The carrier is the front of a slotted rotor that takes a tape roll round a harness at 500 rpm. A 32 mm slot toward −X passes the harness. Heights count from the carrier's back.

- Behind: a slender slotted gear ring, bore 72 mm. Four M3 screws at radius 39.2 mm, ±84° and ±96°; two 3 mm dowels at ±130°, 4.4 mm proud. A fixed cap, 71 mm across, rises 2.1 mm.
- Around: a fixed bore of radius 47 mm. A sensor at 37°, height 2.9 mm, reads a 4 x 2 mm magnet in the rim.
- In front: flat arms over the ring's screws, M4 at (±12, ±40.5). Upper jaw, M2.5 at (21.2, 1.5), (0, 21.3), (−22.5, 21.3). Lower jaw, tapped M3 at its back at (−32, −21.5), (21, −11.5), (31, −10.5).

Loads: 40 N on a jaw, 43 mm ahead; 30 N outward from the roll at (−3.5, 73). Yearly: 200.

An open ring is weak, and the gear ring behind is slender, so the carrier has to be the stiff piece. Its metal runs inward to a 32 mm bore, which also gives the jaws' screws something to hold.

The hand load bends the 8 x 30 mm section opposite the slot with 40 × 47 = 1,880 N mm, which gives about 6 MPa.

The disc is 92.5 mm across and 11 mm thick. A recess at the back, 72 mm across and 3 mm deep, clears the fixed cap by 0.9 mm. The ring's screw heads end 1 mm below the front, so that the arms lie flat. The lower jaw's heads end 3.5 mm inside the back, out of the cap's way.

7075-T6 gives strong small threads at low weight, and hard anodising resists the harnesses' rubbing. The part is turned from bar, drilled and slotted. Its dowel seats are reamed afterwards, because slotting lets the disc spring. Seats and tapped holes are plugged for the anodising: a layer of 0.05 mm narrows a hole by about as much, and the seats have only 0.02 mm of play.

The front edges are chamfered. The back edge of the bore and slot, in the recess's floor, is rounded to 1 mm: a sharp one would, at 500 rpm, scrape the insulation of a harness that sags behind.

The model, in OpenSCAD:

```openscad
// Carrier.

$fn = 96;
eps = 0.01;

CLEAR = 3.4;  // M3
CAP_HEAD = 5.5;  // ISO 4762, M3
SLIP = 0.02;  // play of a locating fit
REAM_STOCK = 0.2;  // a reamer's pilot hole is so much narrower and deeper
REAM_SHORT = 0.5;
HEAD_EDGE = 0.5;
DOWEL_D = 3;
MODULE = 1.25;
RING_TEETH = 72;

function pitch_r(teeth) = MODULE * teeth / 2;
function polar(r, angle) = [r * cos(angle), r * sin(angle)];
function grid(dx, dy) = [for (i = [-1, 1], j = [-1, 1]) [i * dx / 2, j * dy / 2]];

RING_R = pitch_r(RING_TEETH) + MODULE;
SLOT_W = 32;
TRACK_Z = 3.9;
TRACK_T = 4;
GEAR_T = 9;
CARRIER_T = 11;
CARRIER_TIP_R = 1.5;
RING_BORE_R = 36;
CARRIER_RECESS = 3;
BACK_EDGE_R = 1;  // spares a harness that sags behind
GEAR_Z = TRACK_Z + TRACK_T;
CARRIER_Z = GEAR_Z + GEAR_T;
RING_SCREW_R = 39.2;
RING_SCREW_SINK = 4;
RING_SCREWS = [for (a = [84, 96, -84, -96]) polar(RING_SCREW_R, a)];
RING_DOWELS = [for (a = [-130, 130]) polar(RING_SCREW_R, a)];  // they tie the slender rings' ends to the stiff carrier
CARRIER_DOWEL_SEAT = 5;
HOME_ANGLE = 37;
MAGNET_Z = 19.8;
MAGNET_D = 4;
MAGNET_T = 2;
MAGNET_GLUE = 0.1;
GUIDE_SCREW_R = 21.3;
GUIDE_SCREW_ANGLE = 4;
GUIDE_SCREW_PITCH = 22.5;
GUIDE_SCREWS = [polar(GUIDE_SCREW_R, GUIDE_SCREW_ANGLE), [0, GUIDE_SCREW_R], [-GUIDE_SCREW_PITCH, GUIDE_SCREW_R]];
ARM_SCREW_X = 12;
ARM_SCREW_Y = 40.5;
ARM_SCREWS = grid(2 * ARM_SCREW_X, 2 * ARM_SCREW_Y);
PIVOT = [-32, -21.5];
SEAT_SCREWS = [PIVOT, [21, -11.5], [31, -10.5]];
SEAT_SCREW_SINK = 6.5;

function arc(about, r, from, to, steps) =
    [for (i = [0:steps]) about + polar(r, from + (to - from) * i / steps)];

function but_last(points) = [for (i = [0:len(points) - 2]) points[i]];

// The slotted ring's outline with rounded tips, moved inwards by inset.
function ring_profile(outer, inner, tip_r, inset = 0) =
    let (
        y = inner + tip_r,
        x = -sqrt(pow(outer - tip_r, 2) - y * y),
        a = atan2(y, x)
    )
    concat(
        but_last(arc([0, 0], outer - inset, -a, a, 180)),
        arc([x, y], tip_r - inset, a, 270, 32),
        arc([0, 0], inner + inset, 90, -90, 72),
        but_last(arc([x, -y], tip_r - inset, 90, 360 - a, 32))
    );

// The ring with its upper edges chamfered.
module ring(outer, inner, tip_r, height, edge) {
    wall = ring_profile(outer, inner, tip_r);
    top = ring_profile(outer, inner, tip_r, edge);
    n = len(wall);
    polyhedron(
        points = concat(
            [for (p = wall) [p[0], p[1], 0]],
            [for (p = wall) [p[0], p[1], height - edge]],
            [for (p = top) [p[0], p[1], height]]
        ),
        faces = concat(
            [[for (i = [0:n - 1]) i]],
            [for (k = [0, n], i = [0:n - 1])
                [k + i, k + n + i, k + n + (i + 1) % n, k + (i + 1) % n]],
            [[for (i = [n - 1:-1:0]) 2 * n + i]]
        ),
        convexity = 4
    );
}

// Half the section of a slot's mouth, which widens downwards by r.
module half_mouth(inner, r) {
    difference() {
        translate([0, -eps])
            square([inner + r, r + eps]);
        translate([inner + r, r])
            circle(r = r, $fn = 32);
    }
}

// What rounds the lower edge of the bore and of the slot toward -X.
module mouth(inner, r, length) {
    rotate_extrude($fn = 144)  // in step with the bore's facets
        half_mouth(inner, r);
    rotate([90, 0, -90])
        linear_extrude(height = length)
            for (side = [0, 1])
                mirror([side, 0])
                    half_mouth(inner, r);
}

// Holes that run down from each place.
module drill(places, d, depth) {
    for (p = places)
        translate([p[0], p[1], -depth])
            cylinder(d = d, h = depth + eps);
}

module ream_blind(places, d, depth) {
    drill(places, d, depth);
    drill(places, round((d - REAM_STOCK) * 10) / 10, depth + REAM_SHORT);
}

// Clearance holes for ISO 4762 screws.
module counterbore(places, depth, sink) {
    drill(places, CLEAR, depth);
    drill(places, CAP_HEAD + 1, sink);
}

difference() {
    ring(RING_R, SLOT_W / 2, CARRIER_TIP_R, CARRIER_T, HEAD_EDGE);

    translate([0, 0, -eps])
        cylinder(r = RING_BORE_R, h = CARRIER_RECESS + eps, $fn = 192);

    // round the back edge of the bore and slot, as far as the recess's wall
    translate([0, 0, CARRIER_RECESS])
        intersection() {
            mouth(SLOT_W / 2, BACK_EDGE_R, RING_BORE_R);
            cylinder(r = RING_BORE_R, h = 3 * BACK_EDGE_R, center = true, $fn = 192);
        }

    // from above
    translate([0, 0, CARRIER_T]) {
        counterbore(RING_SCREWS, CARRIER_T + eps, RING_SCREW_SINK);
        drill(ARM_SCREWS, 4, CARRIER_T + eps);  // M4
        drill(GUIDE_SCREWS, 2.5, CARRIER_T + eps);  // M2.5
    }

    // from below
    mirror([0, 0, 1]) {
        ream_blind(RING_DOWELS, DOWEL_D + SLIP, CARRIER_DOWEL_SEAT);
        counterbore(SEAT_SCREWS, CARRIER_T + eps, SEAT_SCREW_SINK);
    }

    // home magnet
    rotate([0, 0, HOME_ANGLE])
        translate([RING_R, 0, MAGNET_Z - CARRIER_Z])
            rotate([0, 90, 0])
                drill([[0, 0]], MAGNET_D + MAGNET_GLUE, MAGNET_T + MAGNET_GLUE);
}
```
